Two of these lock a rotary platter by pressing its lower flange onto the housing. Heights are from the platter's underside, radii from its axis. The platter's rim is at radius 63.5 mm; a groove in it runs from 13 to 18 mm high, with its floor at radius 57.5 mm. Outside the rim the housing has a flat pad 2 mm high, from radius 65 to 78 mm and 28 mm wide, with an M6 thread at radius 70.5 mm. The screw is tightened to 10 N m, about 8.3 kN. Inside the rim, T-nuts pass overhead with their undersides at 16 mm. The pair must hold 19 N m, with coolant and chips about. Annual quantity is 3,000.

The clamp is a lever: its heel stands on the pad from radius 74 to 77 mm, its toe reaches into the groove to 60.5 mm, and the screw pulls between them. A 0.5 mm relief under the rest keeps contact at the heel. The toe gets 5/13.65 of the screw's pull, about 3 kN. Counting friction of 0.12 above and below the flange, the pair holds about 85 N m.

Inside radius 64 mm the toe's top drops to 15.7 mm, so the T-nuts clear it by 0.3 mm. That leaves 2.7 mm of steel, which sees about 215 MPa at 25 mm width. C45 carries this.

Every step is open to the side or top, so it is milled from bar, then tumbled and chrome-plated.

The model, in FreeCAD:

```python
"""Platter clamp. Stands on its heel, so that the screw pulls the toe onto the platter's flange."""

import math

import FreeCAD as App
import Part
from FreeCAD import Vector

CLEAR = {5: 5.5, 6: 6.6, 8: 9, 10: 11}
PAD_Z = 2
GROOVE_Z = 13
CLAMP_W = 25
CLAMP_R = 77
CLAMP_TOP = 17.5
CLAMP_SCREW_R = 70.5
CLAMP_STEP = 65
CLAMP_TOE = 60.5
CLAMP_HEEL = 74
CLAMP_RELIEF = 0.5
TOE_R, TOE_TOP = 64, 15.7  # inside the rim the toe is low enough for a DIN 508 T-nut to pass over it


def clamp_outline(z):
    y = CLAMP_W / 2
    x = math.sqrt(CLAMP_R**2 - y**2)
    rim = Part.Arc(Vector(x, -y, z), Vector(CLAMP_R, 0, z), Vector(x, y, z)).toShape()
    sides = Part.makePolygon([
        Vector(x, y, z),
        Vector(CLAMP_TOE, y, z),
        Vector(CLAMP_TOE, -y, z),
        Vector(x, -y, z),
    ])
    return Part.Face(Part.Wire([rim] + sides.Edges))


clamp = clamp_outline(PAD_Z).extrude(Vector(0, 0, CLAMP_TOP - PAD_Z))
for x, z in ((CLAMP_STEP, GROOVE_Z), (CLAMP_HEEL, PAD_Z + CLAMP_RELIEF)):
    clamp = clamp.cut(Part.makeBox(x, CLAMP_W, z, Vector(0, -CLAMP_W / 2, 0)))

# turned so that the cylinder's seam stays clear of the toe
rim_space = Part.makeCylinder(TOE_R, CLAMP_TOP, Vector(0, 0, TOE_TOP))
clamp = clamp.cut(rim_space.rotated(Vector(0, 0, 0), Vector(0, 0, 1), 180))

clamp = clamp.cut(Part.makeCylinder(CLEAR[6] / 2, CLAMP_TOP, Vector(CLAMP_SCREW_R, 0, 0)))

result = clamp.removeSplitter()
Part.show(result)
```
